A drawer for five sealed batteries in a field machine. Datum: the middle of the battery row, on the drawer's underside; x forward.

- Batteries: five of 77 × 181 × 167 mm, 31 kg in all, side by side along x, with 5 mm foam liners. A strap holds them on M6 studs at x = ±218.
- It slides on two 20 mm strips at y = ±75, between guides whose faces are 193.8 mm apart.
- Front: bolted to a hatch at x = 716, M6 at y = ±70, 15 mm up.
- Rear: slides under a keeper that leaves 26 mm of height from x = -335 to -317.
- Two fuse holders and a plug sit on M4 studs at y = ±42, x = 255, 310 and 590.
- Drawn out 975 mm, an M6 bolt in the drawer's side must meet a panel whose back is at x = 713. The tail then lies on that panel's sill, and the front end on the ground.
- Mud gets in. 300 a year.

Drawn out, the drawer is a beam from sill to ground, about 980 mm long, with the batteries nearer the sill. That gives some 47 N m. A flat sheet would sag, so I fold up all four edges of a 2 mm S235 sheet by 25 mm. The section's modulus is about 730 mm³ and the stress 64 MPa.

The same 25 mm lips do other work. The rear one slides under the keeper with 1 mm to spare, the front one bolts to the hatch, and the sides hold the foam liners.

Outside it is 191.8 mm wide, 1 mm clear of each guide, which leaves 3.4 mm beside the batteries for squeezed foam. It is 1,047 mm long, from the keeper to the hatch.

The stop bolt's hole is at x = -265. After 975 mm of travel the bolt's 3 mm radius touches the panel. A 45 × 110 mm window in the tail lets mud fall through. Studs are pressed into 4 and 6 mm holes.

The model, in OpenSCAD:

```openscad
/* Battery cradle. The pack's drawer, bolted to the hatch. With all five batteries ahead of the front panel, a bolt in its tail meets that panel;
the tail then lies on the sill, and the front end is set down on the ground. */

$fn = 96;

FRAME_X = [-633, 617];
PANEL_T = 3;
TRAY_T = 2;
BATTERY = [77, 181, 167];
BATTERY_X = -250;
BATTERIES = 5;
PACK_X = BATTERY_X + (BATTERIES - 1) * BATTERY[0] / 2;
STRAP_BOLT = 218;
CRADLE_X = [-331, FRAME_X[1] + PANEL_T - PACK_X];  // the drawer reaches from the keeper to the hatch
CRADLE_LIP = 25;
PACK_BOLT_Y = 70;
PACK_BOLT_Z = 15;
DRAWER_DEVICES = [255, 310, 590];  // starter fuse, pack fuse, battery plug
DRAWER_TRAVEL = 975;
DRAWER_STOP_X = FRAME_X[1] - DRAWER_TRAVEL - 3 - PACK_X;
TAIL_WINDOW = [45, 110, 10];
LINER_GAP = 3.4;
FUSE_SPAN = 84;
CLEAR_6 = 6.6;
CRADLE_Y = BATTERY[1] / 2 + LINER_GAP + TRAY_T;
eps = 0.01;


// A rectangle standing on y = 0, its two lower corners rounded.
module trough(width, height, r) {
    hull() {
        for (s = [-1, 1])
            translate([s * (width / 2 - r), r]) circle(r);
        translate([-width / 2, height - 1]) square([width, 1]);
    }
}

// The section of a folded sheet: a floor with both sides turned up, t is also the inside radius.
module folded(width, edge, t) {
    difference() {
        trough(width, edge, 2 * t);
        translate([0, t]) trough(width - 2 * t, edge, t);
    }
}

// A sheet whose underside lies on z = 0, its sides and ends folded up, the corners relieved.
module pan(x, y, edge, t) {
    notch = 2 * t + 1;
    length = x[1] - x[0];
    translate([(x[0] + x[1]) / 2, 0, 0]) {
        rotate([90, 0, 90])
            linear_extrude(length - 2 * notch, center = true)
                folded(2 * y, edge, t);
        rotate([90, 0, 0])
            linear_extrude(2 * (y - notch), center = true)
                folded(length, edge, t);
    }
}

// A bore up through the floor.
module hole(r) {
    translate([0, 0, -eps]) cylinder(r = r, h = TRAY_T + 2 * eps);
}

difference() {
    pan(CRADLE_X, CRADLE_Y, CRADLE_LIP, TRAY_T);

    for (s = [-1, 1])
        translate([s * STRAP_BOLT, 0, 0]) hole(3);
    for (x = DRAWER_DEVICES, s = [-1, 1])
        translate([x, s * FUSE_SPAN / 2, 0]) hole(2);

    for (s = [-1, 1])
        translate([CRADLE_X[1] + eps, s * PACK_BOLT_Y, PACK_BOLT_Z])
            rotate([0, -90, 0]) cylinder(d = CLEAR_6, h = TRAY_T + 2 * eps);
    translate([DRAWER_STOP_X, -CRADLE_Y - eps, PACK_BOLT_Z])
        rotate([-90, 0, 0]) cylinder(d = CLEAR_6, h = TRAY_T + 2 * eps);

    // mud falls through
    translate([(CRADLE_X[0] + DRAWER_STOP_X) / 2, 0, -eps])
        linear_extrude(TRAY_T + 2 * eps)
            offset(r = TAIL_WINDOW[2])
                square([TAIL_WINDOW[0] - 2 * TAIL_WINDOW[2], TAIL_WINDOW[1] - 2 * TAIL_WINDOW[2]], center = true);
}
```
